- Job: drives a coil mandrel from a gearmotor by roller chain 16B-1 (pitch 25.4 mm).
- The gearmotor's sprocket has 15 teeth and turns at 28 rpm. The mandrel should turn at about 13 rpm.
- Datum: a shoulder on the spindle. From there a plain seat of 80 mm diameter runs outward.
- The chain's middle plane lies 38 mm from the shoulder.
- A threaded adapter, 132 mm in diameter, is drawn up against the part's outer end, 50 mm from the shoulder.
- Torque: up to 1,400 N m, in both directions, as a coil of 3,000 kg is started and braked all day. No play may develop.
- Oiled chain inside a closed column.
- One per machine, 60 a year.

The speeds ask for 15 x 28 / 13, or 32 teeth. That gives a pitch diameter of 259 mm, and 1,400 N m pulls the chain with 10.8 kN.

With this load reversing all day, a key would wear its seat. I use a keyless locking ring of 80 x 120 mm, rated 5,000 N m, and shape the hub round it. The first 14 mm keep the 80 mm bore and centre the part on the spindle. From there the bore opens to 120 mm. The ring is 24 mm wide and its screw heads take 10 mm more, so they end 2 mm inside the face and the adapter bears on the hub alone.

The hub is 150 mm in diameter, which leaves 15 mm of wall round the ring. The 16 mm toothed disc lies 30 to 46 mm from the shoulder, on the chain's plane. C45 is turned and bored, and then the teeth are milled.

The chain's inner plates stand 17 mm apart. Square teeth, 16 mm wide out to the tips, would be struck on their corners by a chain that runs in more than 0.5 mm to one side. So both sides of the toothed disc are rounded in the turning, with a radius of 25 mm that takes 3 mm off each side at the tips. That leaves the tips 10 mm wide, and the chain may run in up to 3.5 mm to one side.

CAD program (build123d, mm):

```python
"""Spindle sprocket."""

from math import acos, cos, pi, radians, sin, tan
from build123d import *

KEYS = {17: (5, 5, 3, 2.3), 22: (6, 6, 3.5, 2.8), 30: (8, 7, 4, 3.3), 38: (10, 8, 5, 3.3), 44: (12, 8, 5, 3.3),
        65: (18, 11, 7, 4.4), 85: (22, 14, 9, 5.4), 95: (25, 14, 9, 5.4)}  # DIN 6885, shafts up to: width, height, in shaft, in hub
LEAD_IN = 0.5
CHAIN_16B = (25.4, 15.88, 16)
TOOTH_ROUND = (25, 3)  # on both sides of the teeth: the radius, and what it takes off at the tips
SPINDLE_TEETH = 32
SPROCKET_STEP = 4  # from the teeth to the end of the hub
SPROCKET_L = 50
HUB_SCREW = 0.36
SPINDLE_RING = (120, 24, 10, 14)
CUT = Mode.SUBTRACT
SIDES = (-1, 1)


def span(size):
    return tuple(sorted(size)) if isinstance(size, tuple) else (-size / 2, size / 2)


def polar(r, angle, about=(0, 0)):
    return about[0] + r * cos(radians(angle)), about[1] + r * sin(radians(angle))


def across(axis, size):
    """The sketch plane at the start of a span, for Y at its end, and the span's length."""
    low, high = span(size)
    return {"X": Plane.YZ.offset(low), "Y": Plane.XZ.offset(-high), "Z": Plane.XY.offset(low)}[axis], high - low


def outline(points, plane=Plane.XY):
    """A closed sketch through (u, v) or (u, v, corner radius)."""
    turns = []
    for before, at, after in zip(points[-1:] + points[:-1], points, points[1:] + points[:1]):
        p, r = Vector(*at[:2]), at[2] if len(at) > 2 else 0
        a, b = (Vector(*before[:2]) - p).normalized(), (Vector(*after[:2]) - p).normalized()
        half = acos(max(-1, min(1, a.dot(b)))) / 2
        turns.append([p + a * (r / tan(half)), p + (a + b).normalized() * (r / sin(half) - r), p + b * (r / tan(half))] if r else [p])
    with BuildSketch(plane) as sketch:
        with BuildLine():
            for turn, following in zip(turns, turns[1:] + turns[:1]):
                if len(turn) == 3:
                    ThreePointArc(*turn)
                if (following[0] - turn[-1]).length > 1e-6:
                    Line(turn[-1], following[0])
        make_face()
    return sketch.sketch


def block(x, y, z, mode=Mode.ADD):
    spans = [span(size) for size in (x, y, z)]
    with Locations(tuple((low + high) / 2 for low, high in spans)):
        Box(*(high - low for low, high in spans), mode=mode)


def boss(d, size, at=((0, 0),), axis="Z", mode=Mode.ADD):
    plane, length = across(axis, size)
    with Locations(*[plane.location * Pos(u, v, length / 2) for u, v in at]):
        Cylinder(d / 2, length, mode=mode)


def drill(d, size, at=((0, 0),), axis="Z"):
    boss(d, size, at, axis, CUT)


def lathe(points, mode=Mode.ADD):
    revolve(outline(points, Plane.XZ), Axis.Z, mode=mode)


def turned(start, *steps, bore=0, edge=0.5, shoulder=0):
    """A stepped round along z: each step is (diameter, the z at which it ends), and may add the radius in the corner there.
    Both ends are chamfered by edge, the shoulders that are high enough by shoulder."""
    profile = [(steps[0][0] / 2 - edge, start), (steps[0][0] / 2, start + edge)]
    for (d, z, *radius), (following, *_) in zip(steps, steps[1:]):
        small, large = sorted((d / 2, following / 2))
        s = 1 if following > d else -1
        profile += [(small, z, *radius), *([(large - shoulder, z), (large, z + s * shoulder)] if 0 < 2 * shoulder <= large - small else [(large, z)])][::s]
    d, z = steps[-1]
    lathe([(bore / 2, start), *profile, (d / 2, z - edge), (d / 2 - edge, z), (bore / 2, z)])


def lead_in(d, z, way, size=LEAD_IN):
    """The chamfer of a bore about z, at its mouth that opens up (way = 1) or down."""
    lathe([(0, z), (d / 2 + size, z), (d / 2 - 0.1, z - way * (size + 0.1)), (0, z - way * (size + 0.1))], CUT)


def bored(d, size, edge=LEAD_IN):
    """A bore about z with a lead-in at each end."""
    drill(d, size)
    for z, way in zip(span(size), SIDES):
        lead_in(d, z, way, edge)


def key_size(d):
    return next(size for limit, size in KEYS.items() if d <= limit)


def set_size(d):
    return 6 if d <= 30 else 8


def keyed_bore(d, size, screw_z, hub_d, edge=LEAD_IN):
    """A bore with its keyway at +y and a set screw's hole over the key."""
    width, _, _, depth = key_size(d)
    bored(d, size, edge)
    block(width, (0, d / 2 + depth), size, CUT)
    drill(set_size(d), (0, hub_d / 2 + 1), [(0, z) for z in (screw_z if isinstance(screw_z, tuple) else [screw_z])], "Y")


def pitch_r(chain, teeth):
    return chain[0] / sin(pi / teeth) / 2


def sprocket_d(chain, teeth):
    """Over the tips."""
    return round(2 * pitch_r(chain, teeth) + chain[1] / 2)


def sprocket_teeth(chain, teeth, z):
    """The toothed disc, with rounded sides that lead the chain's plates over the teeth. It comes first in a part, as the rounding is an intersection."""
    (_, roller, width), r = chain, pitch_r(chain, teeth)
    side_r, relief = TOOTH_ROUND
    seat, flank, half = 0.51 * roller, 0.12 * roller * (teeth + 2), 65 - 45 / teeth  # ISO 606
    with BuildSketch() as gap:
        with BuildLine():
            ThreePointArc(*[polar(seat, 180 + turn, (r, 0)) for turn in (-half, 0, half)])
            flanks = [ThreePointArc(*[polar(flank, s * (half - turn), polar(seat + flank, 180 + s * half, (r, 0))) for turn in (0, 100 / teeth, 330 / teeth)]) for s in SIDES]
            Polyline(flanks[0] @ 1, (r + roller, 0), flanks[1] @ 1)
        make_face()
    with BuildSketch(Plane.XY.offset(z - 1)) as sketch:
        Circle(sprocket_d(chain, teeth) / 2)
        with PolarLocations(0, teeth):
            add(gap.sketch, mode=CUT)
    extrude(sketch.sketch, width + 2, dir=(0, 0, 1))
    # The turned blank has a rim of 45 degrees outside the tips; the radius at its corners makes the sides of the teeth.
    corner = sprocket_d(chain, teeth) / 2 - (relief * (2 * side_r - relief)) ** 0.5 + side_r * tan(pi / 8)
    lathe([(0, z), (corner, z, side_r), (corner + width / 2, z + width / 2), (corner, z + width, side_r), (0, z + width)], Mode.INTERSECT)


def ring_seat(ring):
    """Where a locking ring begins in its sprocket, so that its screws stay inside the hub."""
    return SPROCKET_L - ring[1] - ring[2] - 2


chain = CHAIN_16B
teeth = SPINDLE_TEETH
bore = 80
hub_d = 150
length = SPROCKET_L
ring = SPINDLE_RING

with BuildPart() as p:
    sprocket_teeth(chain, teeth, length - chain[2] - SPROCKET_STEP)
    turned(0, (hub_d, length))
    if ring:
        bored(bore, (0, length))
        drill(ring[0], (ring_seat(ring), length))
        lead_in(ring[0], length, 1)
    else:
        keyed_bore(bore, (0, length), length * HUB_SCREW, hub_d)

result = p.part
```
